On a camera lift, this long member is fixed to the moving slide and carries an arm that the crew resets by hand, in steps of 50 mm or less, with the arm's lower edge anywhere from 200 mm below the slide's middle to 790 mm above it. The slide's face is 92 mm wide, with M6 threads 34 mm either side of centre at −78, −33, 57 and 102 mm from its middle. The arm has a channel 40.6 wide and 20.2 deep, M6 screws 34 mm either side of centre at 10, 55 and 145 mm above its lower edge, a 5 mm index pin on the centreline at 20 mm, and two 5 mm guide pins, 14 mm ahead of its seat with tips 36 mm apart, which must stay engaged as it slides. A 3 mm cable plate lies against one side of the part, up to 247 mm above the slide's middle, on M4 screws 15.5 mm ahead of the slide's face at −175, −20 and 135 mm from its middle. The load is 190 N, 126 mm ahead of the slide's face; 120 a year.

The arm needs the same shape at every height, which is what an extrusion gives. The section in 6063-T6 is a 90 × 9 flange with a 40 × 20 rib in front.

The rib fits the arm's channel, and a groove 5.6 wide and 2.5 deep in each side guides the pins. It is hollow with 5 mm walls, 2.5 mm behind the grooves; solid, the 1,100 mm length would weigh 1.7 kg more.

The load makes 190 × 126 = 24 N m. Even the hollow middle alone, 40 × 29 mm less grooves and an index hole, sees 24,000 / 3,700 = 6.5 MPa.

After sawing, a jig drills 23 pairs of M6 threads and 23 index holes of 5.2 mm, all at 45 mm pitch, half the spacing of the arm's main screws. At the two highest settings the top pair overhangs and the arm's lowest holes take over. The eight screws into the slide are countersunk, so the arm passes over them. They lie midway between the threads. Three M4 threads in the rib's side take the cable plate. It stands in the arm's way at the ten settings below 250 mm, and must come off for them.

CAD program (FreeCAD, mm):

```python
"""Upright. Its lower end lies at z = 0, 215 mm below the slide's middle; the slide's face lies at x = 54, and +x points ahead.

SLIDE_Z, UPRIGHT_Z, ARM_Z and FIN_SCREW_Z are heights above the floor, with the lift raised.
"""

import math
import FreeCAD as App
import Part
from FreeCAD import Vector

BACK = Vector(0, 1, 0)
LEFT = Vector(-1, 0, 0)
SIDES = (-1, 1)
CLEAR = {3: 3.4, 4: 4.5, 5: 5.5, 6: 6.6, 8: 9}
SUNK_HEAD = 2.24  # ISO 10642 head, in diameters
SLIDE_Z = 1000
SLIDE_X = (37, 54)
UPRIGHT_Z, UPRIGHT_L, UPRIGHT_HALF, FLANGE_T, RIB = 785, 1100, 45, 9, (20, 40)
UPRIGHT_BOLT_Y, UPRIGHT_BOLT_Z = 34, (-78, -33, 57, 102)
STEP_PITCH = 45
STEPS = range(-10, 13)
SADDLE_BOLT_Z = (55, 145)
INDEX_Z = 20
INDEX_D = 5.2
FIN_SCREW_X = 69.5
FIN_SCREW_Z = (825, 980, 1135)
ARM_Z = 1250
KEEPER_X = 77
KEEPER_GROOVE = (5.6, 2.5)
FLANGE_X = SLIDE_X[1] + FLANGE_T
RIB_X = FLANGE_X + RIB[0]


def outline(*corners):
    """A face with square corners; the third number rounds that corner."""
    points = [Vector(x, y, 0) for x, y, radius in corners]
    arcs = []
    for i, (x, y, radius) in enumerate(corners):
        point = points[i]
        before = (points[i - 1] - point).normalize() * radius
        after = (points[(i + 1) % len(points)] - point).normalize() * radius
        middle = point + (before + after) * (1 - math.sqrt(0.5))
        arcs.append((point + before, middle, point + after))
    edges = []
    for i, arc in enumerate(arcs):
        edges.append(Part.LineSegment(arcs[i - 1][2], arc[0]).toShape())
        edges.append(Part.Arc(*arc).toShape())
    return Part.Face(Part.Wire(edges))


def rectangle(xs, ys, radius):
    return outline((xs[0], ys[0], radius), (xs[1], ys[0], radius), (xs[1], ys[1], radius), (xs[0], ys[1], radius))


def drill(points, way, d, depth):
    """Cutters for one kind of hole, one at each point; way leads into the metal."""
    return [Part.makeCylinder(d / 2, depth, Vector(*point), way) for point in points]


def countersunk(points, way, m, depth):
    r, start = CLEAR[m] / 2, SUNK_HEAD * m / 2
    sink = start - r
    cutters = []
    for point in points:
        head = Part.makeCone(start, r, sink, Vector(*point), way)
        shank = Part.makeCylinder(r, depth - sink, Vector(*point) + way * sink, way)
        cutters.append(head.fuse(shank))
    return cutters


x0, rib = SLIDE_X[1], RIB[1] / 2
near, far, floor = KEEPER_X - KEEPER_GROOVE[0] / 2, KEEPER_X + KEEPER_GROOVE[0] / 2, rib - KEEPER_GROOVE[1]
half = [(x0, UPRIGHT_HALF, 1), (FLANGE_X, UPRIGHT_HALF, 1), (FLANGE_X, rib, 0.5), (near, rib, 0.5), (near, floor, 0.4), (far, floor, 0.4), (far, rib, 0.5), (RIB_X, rib, 2)]
profile = outline(*half, *[(x, -y, r) for x, y, r in reversed(half)])
hollow = rectangle((x0 + 5, RIB_X - 5), (5 - rib, rib - 5), 1.5)
upright = profile.extrude(Vector(0, 0, UPRIGHT_L)).cut(hollow.extrude(Vector(0, 0, UPRIGHT_L)))

first = ARM_Z - UPRIGHT_Z
upright = upright.cut(countersunk([(FLANGE_X, s * UPRIGHT_BOLT_Y, SLIDE_Z + z - UPRIGHT_Z) for s in SIDES for z in UPRIGHT_BOLT_Z], LEFT, 6, FLANGE_T))
upright = upright.cut(drill([(FLANGE_X, s * UPRIGHT_BOLT_Y, first + SADDLE_BOLT_Z[0] + k * STEP_PITCH) for s in SIDES for k in STEPS], LEFT, 6, FLANGE_T))
upright = upright.cut(drill([(RIB_X, 0, first + INDEX_Z + k * STEP_PITCH) for k in STEPS], LEFT, INDEX_D, 5))
upright = upright.cut(drill([(FIN_SCREW_X, -rib, z - UPRIGHT_Z) for z in FIN_SCREW_Z], BACK, 4, 5))

result = upright.removeSplitter()
Part.show(result)
```
